This cover closes the back of a prosthetic hand over its motors and circuit board. Take x from the wrist toward the fingers, y toward the little finger, and z from the back of the hand toward the palm. The palm shell meets it on a curved seam, at z = 34 near x = 21 and z = 20 near x = 80, between y = −38 and 46. Two of its tabs lap past the seam on the thumb side, at x = 30 to 45 and 80 to 86. The chassis offers M2 threads at z = 16, at (77.5, −16.4), (74, 24.1) and (10.5, 1.1), for screws with 3.8 mm heads. The cover's rear edge meets the flat face of the wrist plate, which stands at x = 0 where z = 28 and leans 4°, to x = 1.7 where z = 4. Four knuckle mounts, 9 mm wide, pass its front edge at y = −27, −6, 15 and 35. The board's face is at z = 10, with parts toward the cover. A stick-on switch, 26 × 17 × 0.6 mm, sits outside at (58, 3), with its tail at x = 50. Dealers remove the cover for repairs. A glove protects it; 800 are needed a year.

The cover is a shell that takes knocks and comes off often, so it is moulded in PC-ABS with 1.6 mm walls. Both sides lean in from the seam, which lets the tool part there without slides.

Three bosses, 6.6 mm across at the top, reach up to the chassis at z = 16. Their screw heads sit in 4.2 mm wells from outside, on 1.5 mm of plastic, so short screws do and nothing stands proud under the glove.

The switch lies in a recess whose floor is at z = 0.8, which leaves it about flush. The inside floor is flat at z = 2.1, which leaves 1.3 mm under it, and a 4.5 mm hole passes its tail. The front edge is notched round each knuckle mount, 9.6 mm wide at the narrowest. The thumb side has two notches with 0.2 mm of play for the shell's tabs.

The part in FreeCAD (millimetres):

```python
"""Back cover."""

import math
import FreeCAD as App
import Part
from FreeCAD import Vector

DRAFT = 1
FINGERS = [  # knuckle, splay
    ((93, -27, 24), -2),  # index
    ((96, -6, 21), 1),  # middle
    ((94, 15.5, 23), 4),  # ring
    ((88, 36, 24), 8),  # little
]
TANG_BOTTOM = -10.2
WALL = 1.6
PALM_ROWS = [(-3, -23, 23, 4, 51, (2, 2), 27.5), (10, -30, 31.5, 3, 53, (2.1, 2.3), 32), (21, -35, 37, 2, 54.5, (2.2, 2.6), 34), (33, -37, 40, 1, 58.5, (2.3, 2.6), 32),
             (46, -37.5, 42, 0.3, 59, (3.2, 2.35), 28.5), (60, -38, 44, 0, 59, (4, 2.2), 24.5), (80, -38, 46, 0, 59, (4.5, 2.1), 20), (96, -38, 46, 0, 59, (4.5, 2.1), 19)]
PALM_FRONT = -4.6
FINGER_ROOM = 8.3
SIDE_TABS = [([(30, -37.6), (45, -38.2), (45, -34), (30, -34)], 28.5, 35.5), ([(80, -38.5), (86, -38.5), (86, -35), (80, -35)], 18, 22)]  # plan, bottom, top
SWITCH_AT, SWITCH_SIZE, SWITCH_FLOOR, SWITCH_TAIL = (58, 3), (26, 17), 0.8, -8
WEB_BOTTOM = 16
WRIST_Z = 28
WRIST_TILT = 4
WRIST = App.Placement(Vector(0, 0, WRIST_Z), App.Rotation(Vector(0, 1, 0), -WRIST_TILT))


def polar(r, angle):
    return Vector(r * math.cos(math.radians(angle)), r * math.sin(math.radians(angle)), 0)


def bearing_of(a, b):
    return math.degrees(math.atan2(b.y - a.y, b.x - a.x))


def outline(corners, z, inset=0.0):
    """A wire at height z like a belt drawn anticlockwise round sharp corners (x, y) and rounds (x, y, radius; negative for a hollow)."""
    rounds = [(Vector(c[0], c[1], z), c[2] if len(c) > 2 else 0) for c in corners]
    normals = [bearing_of(a, b) - math.degrees(math.acos((r - s) / (b - a).Length)) for (a, r), (b, s) in zip(rounds, rounds[1:] + rounds[:1])]
    spots = []
    for (centre, r), before, after in zip(rounds, normals[-1:] + normals, normals):
        if r:
            sweep = (after - before) % math.copysign(360, r)
            spots.append([centre + polar(r - inset, before + sweep * k / 2) for k in range(3)])
        else:
            m, n = polar(1, before), polar(1, after)
            spots.append([centre - (m + n) * (inset / (1 + m.dot(n)))])
    edges = []
    for here, following in zip(spots, spots[1:] + spots[:1]):
        if len(here) == 3:
            edges.append(Part.Arc(*here).toShape())
        edges.append(Part.makeLine(here[-1], following[0]))
    return Part.Wire(edges)


def drafted(corners, start, end, draft=DRAFT, inset=0.0):
    """A prism of that outline at start, which narrows by draft toward end (or widens, if draft is negative)."""
    lean = abs(end - start) * math.tan(math.radians(draft))
    return Part.makeLoft([outline(corners, start, inset), outline(corners, end, inset + lean)], True, True)


def peg(centre, d, start, end, draft=0.0):
    """A round pin of diameter d at start, which narrows by draft toward end."""
    length = abs(end - start)
    base, way = Vector(centre[0], centre[1], start), Vector(0, 0, end - start)
    if draft:
        return Part.makeCone(d / 2, d / 2 - length * math.tan(math.radians(draft)), length, base, way)
    return Part.makeCylinder(d / 2, length, base, way)


def spline(points, first, last):
    """The smooth cubic through points at parameters 0, 1, 2 and so on, with the derivatives first and last at its ends."""
    count = len(points)
    shares, rates = [0], [first]
    for a, b in zip(points, points[2:]):
        share = 1 / (4 - shares[-1])
        rates.append(((b - a) * 3 - rates[-1]) * share)
        shares.append(share)
    rates.append(last)
    for k in range(count - 2, 0, -1):
        rates[k] = rates[k] - rates[k + 1] * shares[k]
    poles = [points[0], points[0] + first * (1 / 3)]
    for k in range(1, count - 1):
        poles.append(points[k] * 2 - points[k + 1] + (rates[k] * 2 + rates[k + 1]) * (1 / 3))
    poles += [points[-1] - last * (1 / 3), points[-1]]
    curve = Part.BSplineCurve()
    curve.buildFromPolesMultsKnots(poles, [4] + [1] * (count - 2) + [4], [float(k) for k in range(count)], False, 3)
    return curve.toShape()


def section(x, y0, y1, z0, n, mid, slope):
    """The outline across X at x, below mid: y0 to y1 wide at height mid, down to z0. n: 2 an ellipse, 3 full, 6 nearly square. It leans in from mid by slope, the draft."""
    y, half, high = (y0 + y1) / 2, (y1 - y0) / 2, z0 - mid
    lean = min(slope * abs(high), 0.6 * half)
    fine = []
    for k in range(401):
        t = k * math.pi / 400
        r = abs(math.sin(t)) ** (2 / n) if 0 < k < 400 else 0
        fine.append(Vector(x, y + (half - lean * r) * math.copysign(abs(math.cos(t)) ** (2 / n), math.cos(t)), mid + high * r))
    run = [0]
    for a, b in zip(fine, fine[1:]):
        run.append(run[-1] + (b - a).Length)
    points = [fine[0]]
    for k in range(1, 12):
        s = run[-1] * k / 12
        i = max(j for j in range(400) if run[j] <= s)
        points.append(fine[i] + (fine[i + 1] - fine[i]) * ((s - run[i]) / (run[i + 1] - run[i])))
    points.append(fine[-1])
    ways = [Vector(0, -lean, way * high).normalize() * (run[-1] / 12) for way in (1, -1)]
    return Part.Wire([spline(points, *ways), Part.makeLine(fine[-1], fine[0])])


def even(rows):
    """Rows at even steps, on curves that pass through the given ones and never overshoot them: a loft through uneven sections bulges."""
    flat = [(*r[:5], *r[5], r[6]) for r in rows]
    steps = [math.hypot(b[0] - a[0], max(abs(v - u) for u, v in zip(a[1:5], b[1:5]))) for a, b in zip(flat, flat[1:])]
    rates = [[(v - u) / h for u, v in zip(a, b)] for a, b, h in zip(flat, flat[1:], steps)]
    slopes = [rates[0], *([2 * p * q / (p + q) if p * q > 0 else 0 for p, q in zip(a, b)] for a, b in zip(rates, rates[1:])), rates[-1]]
    out, count = [], 26
    for i in range(count):
        s, k = i * sum(steps) / (count - 1), 0
        while k < len(steps) - 1 and s > steps[k]:
            s, k = s - steps[k], k + 1
        t, h = s / steps[k], steps[k]
        r = [(1 + 2 * t) * (1 - t) ** 2 * a + t * (1 - t) ** 2 * h * p + t * t * (3 - 2 * t) * b + t * t * (t - 1) * h * q for a, b, p, q in zip(flat[k], flat[k + 1], slopes[k], slopes[k + 1])]
        out.append((*r[:5], (r[5], r[6]), r[7]))
    return out


def laid(rows, wall, past):
    if wall:
        def slope(k, i):
            a, b = rows[max(k - 1, 0)], rows[min(k + 1, len(rows) - 1)]
            return (b[i] - a[i]) / (b[0] - a[0])

        inner = [(r[0], *(r[i] + wall * math.hypot(1, slope(k, i)) * (1 if i % 2 else -1) for i in range(1, 5)), *r[5:]) for k, r in enumerate(rows)]
        first, last = inner[0], inner[-1]
        return even([(first[0] - past, *first[1:]), *inner[1:-1], (last[0] + past, *last[1:])])
    return even(rows)


def body(rows, wall=0.0, past=1.0, draft=1.5):
    """A smooth solid along X through rows (x, y0, y1, z0, z1, n, mid), of which it gives only what lies below mid.
    With wall: the room inside, which runs past the open ends and reaches 1 past mid, so that a half shell is the one less the other."""
    rows = laid(rows, wall, past)
    wires = []
    for k, (x, y0, y1, z0, z1, n, mid) in enumerate(rows):
        a, b = rows[max(k - 1, 0)], rows[min(k + 1, len(rows) - 1)]
        steep = min(math.hypot(1, max(abs(b[1] - a[1]), abs(b[2] - a[2])) / (b[0] - a[0])), 4)
        wires.append(section(x, y0, y1, z0, n[1], mid + (1 if wall else 0), math.tan(math.radians(draft)) * steep))
    return Part.makeLoft(wires, True, False, False, 8)


def finger_frame(f):
    knuckle, splay = f
    return App.Placement(Vector(*knuckle), App.Rotation(Vector(0, 0, 1), splay))


def plan_point(f, x, y=0):
    p = finger_frame(f).multVec(Vector(x, y, 0))
    return p.x, p.y


def knuckle_line(x, ends=25):
    """The line across the palm that lies at x in each finger's frame."""
    return [plan_point(f, x, y) for f in FINGERS for y in (-ends if f is FINGERS[0] else -FINGER_ROOM, ends if f is FINGERS[-1] else FINGER_ROOM)]


def behind(x):
    return [(-20, -55), *knuckle_line(x), (-20, 62)]


def on_web(k, x):
    """The point at x on the chassis web between fingers k and k + 1."""
    return x, sum(knuckle[1] + (x - knuckle[0]) * math.tan(math.radians(splay)) for knuckle, splay in FINGERS[k:k + 2]) / 2


COVER_SCREWS = [on_web(0, 77.5), on_web(2, 74), on_web(1, 10.5)]


def forearm_side():
    return Part.makeBox(60.05, 180, 180, Vector(-60, -90, -90)).transformed(WRIST.toMatrix())


def side_tabs(play):
    """The notches, with play, for the shell's tabs that lap into the cover on the thumb side."""
    return [drafted(plan, bottom - play, top, -DRAFT, inset=-play) for plan, bottom, top in SIDE_TABS]


def switch_outline():
    (x, y), (length, width) = SWITCH_AT, SWITCH_SIZE
    return [(x - (length - width) / 2, y, width / 2), (x + (length - width) / 2, y, width / 2)]


def notch(f):
    corners = [(-4.8, TANG_BOTTOM - 0.3), (4.8, TANG_BOTTOM - 0.3), (5.2, 4), (-5.2, 4)]
    points = [Vector(PALM_FRONT - 4, y, z) for y, z in corners]
    face = Part.Face(Part.makePolygon(points + points[:1]))
    return face.extrude(Vector(6, 0, 0)).transformed(finger_frame(f).toMatrix())


outer = body(PALM_ROWS).common(drafted(behind(PALM_FRONT + 0.8), 36, -2, 3)).cut(forearm_side())
room = body(PALM_ROWS, WALL).common(drafted(behind(PALM_FRONT + 0.8), 36, SWITCH_FLOOR + 1.3, 3, inset=WALL))
bosses = [peg(s, 6.6, WEB_BOTTOM, -1, -DRAFT) for s in COVER_SCREWS]
notches = [notch(f) for f in FINGERS]
holes = [peg(s, 2.2, WEB_BOTTOM + 1, WEB_BOTTOM - 2) for s in COVER_SCREWS]
wells = [peg(s, 4.2, WEB_BOTTOM - 1.5, -2, -DRAFT) for s in COVER_SCREWS]
switch_seat = [drafted(switch_outline(), SWITCH_FLOOR, -2, -5, inset=-0.2), peg((SWITCH_AT[0] + SWITCH_TAIL, SWITCH_AT[1]), 4.5, 3, 0, -DRAFT)]

for boss in bosses:
    room = room.cut(boss)
cover = outer.cut(room)
for tool in [*side_tabs(0.2), *notches, *holes, *wells, *switch_seat]:
    cover = cover.cut(tool)

result = cover
Part.show(result)
```
